The standing deck of an orchard platform widens by pulling out a side section. This member is the outer edge of that section and ties its two slides together.

Positions along the member are from the deck's middle, in mm.
- Slides: 40 wide, 60 high, butting on its inner face at -820 and +880.
- Floor ribs: 40 x 40, at ±255 and ±765, tops level with the slides. They butt on the inner face too, and only this member holds them up.
- The section pulls out 500, so people may stand up to 500 inside of this member's axis.
- The floor sheet lies on the top face and laps it by 8. Beside the sheet stands a handle of 12 round bar.
- The deck's end beams begin at ±910; stay inside them.
- Two people, 2.5 kN together, may stand midway between the slides.
- The section is welded, then zinc dipped, and both ends get welded caps.
- 50 a year.

Midway between slides 1,700 mm apart, 2.5 kN bends the edge with 1.06 kN·m if the ribs give no help. Rectangular tube 40 x 60 x 3 in S355 has about 8.5 cm³ of section modulus, so bending alone gives some 125 MPa and a sag of about 5 mm.

The ribs hang from the tube, so the load twists it as well. At 500 mm inside of its axis, 2.5 kN puts 0.63 kN·m into each half, which is 50 MPa of shear in the 3 mm wall. Together that comes to about 150 MPa, under half of S355's yield strength. The tube turns by up to 1.3°, which lowers the floor under those people by another 11 mm.

Its 60 mm height equals the slides', so they butt on a full face and the top is level for the floor. The 40 mm top has room for the floor's lap and the handle beside it.

Sawn square at -844 and +904, it runs 4 mm past each slide's outer side. That gives the corner weld a ledge and stays 6 mm inside the nearer end beam, which leaves room for the cap.

With its ends capped the tube is a closed vessel in the zinc bath. A 12 mm hole in the bottom wall, 22 mm from each end, lets air and zinc through. Nothing is drilled in the top, so rain stays out.

The model, in CadQuery:

```python
"""Edge tube."""

import cadquery as cq

SLEEVE_TUBE, SLIDE_TUBE, HEADER_TUBE = (60, 80, 3), (40, 60, 3), (120, 40, 3)
GUIDE_Y = 945
BEAM_T = 5
GUIDE_BACK = 30
BEAM_Y = GUIDE_Y - GUIDE_BACK
HEADER_Y = BEAM_Y - BEAM_T - HEADER_TUBE[0] / 2
LANES = (HEADER_Y + SLEEVE_TUBE[0] / 2, -HEADER_Y + SLEEVE_TUBE[0] / 2)  # a side deck's two slides pass those of the other
EDGE_ENDS = (LANES[1] - SLIDE_TUBE[0] / 2 - 4, LANES[0] + SLIDE_TUBE[0] / 2 + 4)


def tube(section, x0, x1):
    """A sawn length of hollow section along x."""
    w, h, wall = section
    end = cq.Workplane("YZ", origin=(x0, 0, 0))
    outside = end.rect(w, h).extrude(x1 - x0).edges("|X").fillet(2 * wall)
    inside = end.rect(w - 2 * wall, h - 2 * wall).extrude(x1 - x0).edges("|X").fillet(wall)
    return outside.cut(inside)


def wall_holes(section, d, xs, way):
    """Holes through the one wall of a tube that faces this way."""
    size = section[1] if way[2] else section[0]
    return (
        cq.Workplane(cq.Plane(origin=(0, 0, 0), xDir=(1, 0, 0), normal=way))
        .pushPoints([(x, 0) for x in xs])
        .circle(d / 2)
        .extrude(size / 2 + 1)
    )


edge = tube(SLIDE_TUBE, *EDGE_ENDS).cut(
    wall_holes(SLIDE_TUBE, 12, (EDGE_ENDS[0] + 22, EDGE_ENDS[1] - 22), (0, 0, -1))
)

result = edge
```
